This cover closes a low robot that drives under racks. Heights are from the floor; x across, the front at -y.

- A 640 mm disc, top at 296, turns and rises in its middle.
- Skirts below: 682 x 940 mm, rounded corners, top at 232. They meet at y = ±255 on both sides; the front joints should be hidden.
- Two buttons on the left skirt (y = 150, up to 177 high) stay reachable. Two unused holes on the right (y = -150, 138 and 168 high) must be hidden.
- Four posts at (±284, ±202): seats at 285, 7 mm spigots that rise 3 mm above them, M4 threads. The button-head screws have washers, 12 mm wide and 1 mm thick.
- Foam-topped ledges at y = ±366 support nose and tail, 292 high when pressed. A person may step there: 800 N.
- Rack legs leave 800 mm; rack undersides are at 325.
- 5 to 35 °C. Removed for service. 300 a year.

One large, light skin at 300 a year suits vacuum forming: ABS, 3 mm, over a single male tool. The walls lean by 1.5° to release, and the upper edges are rounded by 10 mm.

The deck lies at 295, just under the disc's top. A 646 mm opening leaves 3 mm round the disc. Beyond a radius of 392 mm the deck slopes down by 13°, and the corners are cut by flat slopes.

The walls end at 220 over nose and tail, 12 mm below the skirts' top. On each side, ahead of the wheel, a leg reaches down to 42. It covers the skirts' front joint and, on the right, the unused holes. Further back the edge stays above the left buttons. At the legs' feet the shell is 700 mm wide.

The screws sit in dimples 7 mm deep, so no head stands above the deck. Their holes are 8 mm over 7 mm spigots. The washers hold the shell down, as a bare M4 head, 7.6 mm wide, would slip through. From 20 °C, a change of 15 K moves the holes by 348 x 0.00009 x 15 = 0.47 mm, inside the 0.5 mm of play.

The part in CadQuery (millimetres):

```python
"""Top shell."""

import math
import cadquery as cq


def sin(angle):
    return math.sin(math.radians(angle))


def cos(angle):
    return math.cos(math.radians(angle))


def tan(angle):
    return math.tan(math.radians(angle))


def grid(x, y, at=(0, 0)):
    """Four points, x and y to each side of a centre."""
    return [(at[0] + i * x, at[1] + j * y) for i in (-1, 1) for j in (-1, 1)]


HALF_W, HALF_L = 341, 470
BOW_R, BOW_A, LINK, CORNER_R = 500, 15, 4, 160
FLAT_X = HALF_W - CORNER_R * (1 - sin(BOW_A)) - LINK * cos(BOW_A) - BOW_R * sin(BOW_A)
SKIRT_TOP = 232
DECK_Z, SHELL_T, SHELL_DRAFT, SHELL_GAP, SHELL_EDGE = 295, 3, 1.5, 1, 10
CROWN_R, CROWN_A, FACET_R, FACET_A, FACET_WAY = 392, 13, 362, 15.5, 47
BAND_Z, LEG_Z = 220, 42
SIDE_LINE = [(310, BAND_Z, 0), (-62, 184, 130), (-195, LEG_Z, 0)]
LEG_LINE = [(-282, LEG_Z, 0), (-262, 140, 200), (-275, BAND_Z, 22)]
SHELL_SCREWS = grid(284, 202)
SHELL_HOLE = 8
DIMPLE_D, DIMPLE_H, DIMPLE_A = 21, 7, 25  # the slope of its wall
DISC_D = 640
DISC_GAP = 3


def outline(plane, points):
    """A polygon (x, y, radius) with rounded corners, drawn on a plane from its first, sharp corner."""
    sketch = cq.Workplane(plane).moveTo(*points[0][:2])
    for k, point in enumerate(points[1:], 1):
        here, radius = cq.Vector(*point[:2]), point[2] if len(point) > 2 else 0
        if not radius:
            sketch = sketch.lineTo(here.x, here.y)
            continue
        back, on = ((cq.Vector(*points[i % len(points)][:2]) - here).normalized() for i in (k - 1, k + 1))
        half = math.degrees(back.getAngle(on)) / 2
        reach = radius / tan(half)
        start, end = here + back * reach, here + on * reach
        middle = here + (back + on).normalized() * (radius / sin(half) - radius)
        sketch = sketch.lineTo(start.x, start.y).threePointArc(middle, end)
    return sketch.close()


def plan(z, out=0):
    """The robot's outline in plan at height z, grown by out."""
    bow_y = BOW_R - HALF_L
    corner_x = HALF_W - CORNER_R
    corner_y = bow_y - (BOW_R - CORNER_R) * cos(BOW_A) + LINK * sin(BOW_A)
    bow = [(FLAT_X + (BOW_R + out) * sin(a), bow_y - (BOW_R + out) * cos(a)) for a in (0, BOW_A / 2, BOW_A)]
    corner = [(corner_x + (CORNER_R + out) * sin(a), corner_y - (CORNER_R + out) * cos(a)) for a in (BOW_A, (BOW_A + 90) / 2, 90)]
    quarter = bow + corner

    sketch = cq.Workplane("XY", origin=(0, 0, z)).moveTo(-quarter[0][0], quarter[0][1])
    for i, j in ((1, 1), (1, -1), (-1, -1), (-1, 1)):
        points = [(i * x, j * y) for x, y in quarter]
        if i * j < 0:
            points.reverse()
        a, b, c, d, e, f = points
        sketch = sketch.lineTo(*a).threePointArc(b, c).lineTo(*d).threePointArc(e, f)
    return sketch.wire()


def shell_body(inset, z0):
    """The solid within the shell's outer face, or inset below it: a flat deck, a conical crown and four cut corners."""
    top = DECK_Z - inset
    body = plan(z0, SHELL_GAP + SHELL_T - inset + (SKIRT_TOP - z0) * tan(SHELL_DRAFT)).extrude(top - z0 + 10, taper=SHELL_DRAFT)

    crown = CROWN_R - inset * tan(CROWN_A / 2)
    body = body.intersect(
        cq.Workplane("XZ")
        .polyline([(0, z0), (600, z0), (600, top - (600 - crown) * tan(CROWN_A)), (crown, top), (0, top)])
        .close()
        .revolve(360, (0, 0, 0), (0, 1, 0))
    )

    facet = FACET_R - inset * tan(FACET_A / 2)
    for way in (FACET_WAY, 180 - FACET_WAY, 180 + FACET_WAY, -FACET_WAY):
        plane = cq.Plane(
            origin=(facet * cos(way), facet * sin(way), top),
            xDir=(-sin(way), cos(way), 0),
            normal=(sin(FACET_A) * cos(way), sin(FACET_A) * sin(way), cos(FACET_A)),
        )
        body = body.cut(cq.Workplane(plane).rect(1200, 1200).extrude(300))

    # the upper rim of the walls
    body = (
        body.faces()
        .filter(lambda face: abs(face.normalAt().z) < 0.1)
        .edges()
        .filter(lambda edge: edge.BoundingBox().zmin > z0 + 1)
        .fillet(SHELL_EDGE - inset)
    )

    dimple = shell_dimple(inset)
    for x, y in SHELL_SCREWS:
        body = body.cut(dimple.translate((x, y, top)))
    return body


def shell_dimple(inset):
    floor = DIMPLE_D / 2 - DIMPLE_H / 2 * tan(DIMPLE_A) + inset * tan(45 - DIMPLE_A / 2)
    mouth = floor + DIMPLE_H * tan(DIMPLE_A)
    section = [(0, -DIMPLE_H), (floor, -DIMPLE_H, 3 + inset), (mouth, 0, 6 - inset), (mouth + 5, 0), (mouth + 5, 1), (0, 1)]
    return outline("XZ", section).revolve(360, (0, 0, 0), (0, 1, 0))


def holes(z, points, diameter, depth):
    """Cutters for round holes that go down from height z."""
    return cq.Workplane("XY", origin=(0, 0, z - depth)).pushPoints(points).circle(diameter / 2).extrude(depth)


far = HALF_L + 30
result = (
    shell_body(0, LEG_Z)
    .cut(shell_body(SHELL_T, LEG_Z - 1))
    .cut(outline("YZ", [(far, 0), (far, BAND_Z), *SIDE_LINE, (SIDE_LINE[-1][0], 0)]).extrude(far, both=True))
    .cut(outline("YZ", [(LEG_LINE[0][0], 0), *LEG_LINE, (-far, BAND_Z), (-far, 0)]).extrude(far, both=True))
    .cut(holes(DECK_Z, [(0, 0)], DISC_D + 2 * DISC_GAP, SHELL_T))
    .cut(holes(DECK_Z, SHELL_SCREWS, SHELL_HOLE, DIMPLE_H + SHELL_T))  # wide, as the shell grows with heat
)
```
